One worm has to serve three joints of a robot: two elbows and the gripper. That makes 180 a year. The joints must hold their load with the motor off.

Datum: middle of the thread; z away from the motor.
- Its bronze mates, a 40-tooth wheel and 30-tooth sectors, are cut for a single-start, right-hand worm of module 2 and 27 mm pitch diameter.
- Two 7002 bearings (15 x 32 x 9) have their inner faces at z −32.5 and 22. The worm is put in through their 32 mm bore.
- The motor's 9 mm shaft reaches z −24. Its 3 x 3 key ends at z −25 and stands up to 5.7 mm from the axis. It brings up to 8.5 N m in both directions, without rattle.

Thrust reaches 4.2 kN in a fault. Grease lubrication.

Bronze needs a hard, smooth partner, so the worm is 42CrMo4: turned, threaded, induction-hardened on the thread and polished on the flanks. Both 15 mm journals are ground in one holding.

One start on 27 mm gives a lead angle of 4.2 degrees. The joint locks while friction stays above about 0.07.

The thread is 32 mm long and 31 mm over its tips, which pass the bearing bore with 0.5 mm all round. Shoulders of 19 mm carry the thrust into the bearings, with 0.6 mm fillets where they meet the thread. In a fault the 22 mm root sees about 55 MPa of bending.

The motor's shaft enters a 9 mm bore that ends 2 mm beyond its tip. A keyway carries the torque; over it the journal keeps a wall of 1.4 mm. The keyway runs out in an M5 hole at z −27. One set screw there presses on the key, and a second at right angles on the shaft, to take up the play.

The part in build123d (millimetres):

```python
"""Worm."""

from math import asin, cos, degrees, pi, radians, tan
from build123d import *

X, Y, Z = Vector(1, 0, 0), Vector(0, 1, 0), Vector(0, 0, 1)
BASE = (Align.CENTER, Align.CENTER, Align.MIN)


def pair(half, middle=0):
    return middle + half, middle - half


EDGE = 0.5  # lead-in chamfer
FLOAT = 0.2  # end float of a pivot, each side
SPROCKET_LENGTH = 25
TRACK_Y = 255
KEYED_SHAFT = 9
MOTOR_KEY = 3
MOTOR_KEY_TOP = 5.9
HULL_SIDE = 185
POST_HEIGHT = 148
HOUSING_D = 52
INNER_BEARING, OUTER_BEARING, BEARING_WIDTH = -24, 13, 12
SHOULDER = OUTER_BEARING + BEARING_WIDTH
COLLAR_LENGTH = 5
OUTER_ROW = INNER_BEARING - COLLAR_LENGTH - SPROCKET_LENGTH
INNER_ROW = OUTER_ROW - SPROCKET_LENGTH
WHEEL_AT, HUB_START, HUB_END = TRACK_Y - HULL_SIDE, 39, 87
OUTER = (50, 40)
INNER = (35, 25)
PLATE_T = 8
UPRIGHT_T = 10
STUB_D = 16
PIN_D = 12
MODULE = 2
WORM_D = 27
WORM_HALF = 16
SECTOR_FACE = 16
SECTOR_D = 66
LEAD_ANGLE = degrees(asin(MODULE / WORM_D))
WORM_LEAD = pi * MODULE / cos(radians(LEAD_ANGLE))
WORM_BACK = -42
WORM_FRONT = 31
WORM_SET_SCREW = -27
WORM_BEARING = 9
SHIM = 0.5
ADAPTER_T = 8
WRIST_FRONT = 42
THIN_SPACER = 30
WRIST_SEAT, WRIST_BEARING, WRIST_SPACER, WRIST_SHOULDER = 47, 12, 24, 41
WRIST_SEAT_END = WRIST_FRONT - 2 * WRIST_BEARING - WRIST_SPACER
SLEEVE_D, SLEEVE_COLLAR = 31, 4
ROLL_TEETH, ROLL_PINION, ROLL_MODULE, ROLL_GEAR_AT, ROLL_FACE = 72, 20, 1, 47, 8
FINGER_PIVOT = 235
SPINDLE_END = FINGER_PIVOT + WORM_BACK - ADAPTER_T
GRIP_BLOCK = (42, 38)
CLAW_PLATE_T = 5
FINGER_CLIP = GRIP_BLOCK[1] / 2 + CLAW_PLATE_T + 0.1
FINGER_HUB = 20
PAN_TEETH, PAN_PINION, PAN_MODULE, PAN_FACE = 60, 20, 1.5, 10
TURNTABLE_HEIGHT = 47
POST_SLEEVE_D, POST_SLEEVE_COLLAR = 28, 31
PAN_GEAR_AT = 3
TURNED = {
    "bearing_housing": dict(start=INNER_BEARING - 3, outside=[(HOUSING_D, 0), (80, 10), (HOUSING_D, 36)], inside=[(36, INNER_BEARING), (42, 36)], grooves=[(44.5, SHOULDER, 1.85)]),
    "axle": dict(start=INNER_ROW + 0.5, outside=[(19.98, INNER_BEARING - 1), (20, SHOULDER), (25, HUB_START), (19.98, HUB_END - 0.5)]),
    "outer_spacer": dict(start=0, outside=[(41.8, SPROCKET_LENGTH)], inside=[(36, SPROCKET_LENGTH)]),
    "inner_spacer": dict(start=0, outside=[(26, SPROCKET_LENGTH)], inside=[(20.2, SPROCKET_LENGTH)]),
    "axle_collar": dict(start=0, outside=[(26, COLLAR_LENGTH)], inside=[(20.2, COLLAR_LENGTH)]),
    "hub": dict(start=HUB_START, outside=[(36, WHEEL_AT - 14), (80, WHEEL_AT - 2), (35.9, HUB_END)], inside=[(20, HUB_END)]),
    "camera_post": dict(start=0, outside=[(28, POST_HEIGHT)]),
    "pivot_stub": dict(start=-(UPRIGHT_T + PLATE_T + 0.7), outside=[(STUB_D - 0.04, 0), (32, 3)]),
    "actuator_pin": dict(start=-67.5, outside=[(PIN_D - 0.05, 67.5)], grooves=[(11.5, -65.3, 1.1), (11.5, 64.2, 1.1)]),
    "pin_spacer": dict(start=0, outside=[(18, 15.8)], inside=[(12.2, 15.8)]),
    "wear_puck": dict(start=0, outside=[(24, (OUTER[1] - INNER[1]) / 2 - FLOAT)]),
    "worm": dict(start=WORM_BACK + 1, outside=[(15, WORM_BACK + SHIM + WORM_BEARING), (19, -WORM_HALF), (WORM_D + 2 * MODULE, WORM_HALF), (19, WORM_FRONT - WORM_BEARING), (15, WORM_FRONT)]),
    "sector": dict(start=-18.8, outside=[(FINGER_HUB - 0.03, -SECTOR_FACE / 2), (SECTOR_D, SECTOR_FACE / 2), (FINGER_HUB - 0.03, 18.8)], inside=[(10, 18.8)]),
    "elbow_shaft": dict(start=-36, outside=[(19.95, 36)]),
    "thin_spacer": dict(start=0, outside=[(36.8, THIN_SPACER)], inside=[(32, THIN_SPACER)]),
    "post_sleeve": dict(start=0, outside=[(POST_SLEEVE_D, (THIN_SPACER - SLEEVE_COLLAR) / 2), (POST_SLEEVE_COLLAR, (THIN_SPACER + SLEEVE_COLLAR) / 2), (POST_SLEEVE_D, THIN_SPACER)], inside=[(25.2, THIN_SPACER)]),
    "wrist_spacer": dict(start=0, outside=[(WRIST_SEAT - 0.2, WRIST_SPACER)], inside=[(WRIST_SHOULDER, WRIST_SPACER)]),
    "spindle_sleeve": dict(start=0, outside=[(SLEEVE_D, (WRIST_SPACER - SLEEVE_COLLAR) / 2), (WRIST_SHOULDER - 1, (WRIST_SPACER + SLEEVE_COLLAR) / 2), (SLEEVE_D, WRIST_SPACER)], inside=[(25.2, WRIST_SPACER)]),
    "spindle": dict(start=WRIST_SEAT_END - 4, outside=[(25, WRIST_FRONT), (27.9, ROLL_GEAR_AT + ROLL_FACE), (50, SPINDLE_END - 13), (58, SPINDLE_END)], grooves=[(23.9, WRIST_SEAT_END - 1.3, 1.3)]),
    "roll_gear": dict(start=0, outside=[(ROLL_MODULE * (ROLL_TEETH + 2), ROLL_FACE)], inside=[(28, ROLL_FACE)]),
    "roll_pinion": dict(start=0, outside=[(ROLL_MODULE * (ROLL_PINION + 2), ROLL_FACE), (16, 15)]),
    "finger_pin": dict(start=-27, outside=[(9.95, 27)], grooves=[(9.6, -FINGER_CLIP - 1.1, 1.1), (9.6, FINGER_CLIP, 1.1)]),
    "finger_spacer": dict(start=0, outside=[(11, SECTOR_FACE)], inside=[(5.5, SECTOR_FACE)]),
    "pan_post": dict(start=-9, outside=[(15.98, 0), (28, 5), (25, 52.5)], grooves=[(23.9, 49, 1.3)]),
    "turntable": dict(start=0, outside=[(55, PAN_GEAR_AT), (PAN_MODULE * (PAN_TEETH + 2), PAN_FACE), (55, TURNTABLE_HEIGHT)], inside=[(33, 3), (37, TURNTABLE_HEIGHT)]),
    "pan_pinion": dict(start=0, outside=[(PAN_MODULE * (PAN_PINION + 2), PAN_FACE), (20, 18)]),
}


def mouths(points, along):
    return Locations(*[Plane(origin=p, z_dir=along) for p in points])


def drill(d, points, along, depth):
    with mouths(points, along):
        Cylinder(d / 2, depth, align=BASE, mode=Mode.SUBTRACT)


def drill_blind(d, points, along, depth):
    """A hole that ends in the drill's point."""
    drill(d, points, along, depth)
    with mouths([Vector(p) + along * depth for p in points], along):
        Cone(d / 2, 0, 0.3 * d, align=BASE, mode=Mode.SUBTRACT)


def block(x0, x1, y0, y1, z0, z1, mode=Mode.ADD):
    with Locations(((x0 + x1) / 2, (y0 + y1) / 2, (z0 + z1) / 2)):
        Box(abs(x1 - x0), abs(y1 - y0), abs(z1 - z0), mode=mode)


def stepped(start, steps, side):
    """(radius, z) along a stepped outside (side 1) or bore (side -1), with a lead-in on each edge that stands out."""
    points, z = [], start
    for k, (d, end) in enumerate(steps):
        r = d / 2
        first = k == 0 or side * (d - steps[k - 1][0]) > 4 * EDGE
        last = k == len(steps) - 1 or side * (d - steps[k + 1][0]) > 4 * EDGE
        points += [(r - side * EDGE, z), (r, z + EDGE)] if first else [(r, z)]
        points += [(r, end - EDGE), (r - side * EDGE, end)] if last else [(r, end)]
        z = end
    return points


def spin(section, mode=Mode.ADD):
    """Revolves a half section of (radius, z) about z."""
    revolve(Face(Wire.make_polygon([(r, 0, z) for r, z in section])), Axis.Z, mode=mode)


def turn(start, outside, inside=(), grooves=()):
    lining = stepped(start, inside, -1) if inside else [(0, start), (0, outside[-1][1])]
    spin(stepped(start, outside, 1) + lining[::-1])
    for d, z, width in grooves:
        skin = next(size for size, end in outside if end > z)
        mouth = d / 2 + (2 if skin - d < 3 else -2)
        spin([(d / 2, z), (mouth, z), (mouth, z + width), (d / 2, z + width)], Mode.SUBTRACT)


def worm_groove():
    """Radius and half width of the thread's groove at its root and just over its tip."""
    return [(r, WORM_LEAD / 4 + (r - WORM_D / 2) * tan(radians(20))) for r in (WORM_D / 2 - 1.25 * MODULE, WORM_D / 2 + MODULE + 0.3)]


(root, narrow), (tip, wide) = worm_groove()
with BuildPart() as one_turn:
    with BuildLine() as helix:
        Helix(WORM_LEAD, WORM_LEAD, WORM_D / 2)
    with BuildSketch(Plane.XZ):
        Polygon((root, -narrow), (tip, -wide), (tip, wide), (root, narrow), align=None)
    sweep(path=helix.line, is_frenet=True)
with BuildPart() as worm:
    turn(**TURNED["worm"])
    fillet(worm.edges().filter_by(GeomType.CIRCLE).filter_by(lambda edge: abs(abs(edge.arc_center.Z) - WORM_HALF) < 0.01).group_by(SortBy.RADIUS)[0], 0.6)
    for k in range(-3, 3):
        add(Pos(0, 0, k * WORM_LEAD) * one_turn.part, mode=Mode.SUBTRACT)
    drill_blind(KEYED_SHAFT, [(0, 0, TURNED["worm"]["start"])], Z, 19)
    for way in (X, Y):
        drill(5, [(0, 0, WORM_SET_SCREW)], way, 10)
    block(0, MOTOR_KEY_TOP, *pair(MOTOR_KEY / 2), WORM_BACK, WORM_SET_SCREW, Mode.SUBTRACT)  # the keyway runs out in the hole of the set screw over the key

result = worm.part
```
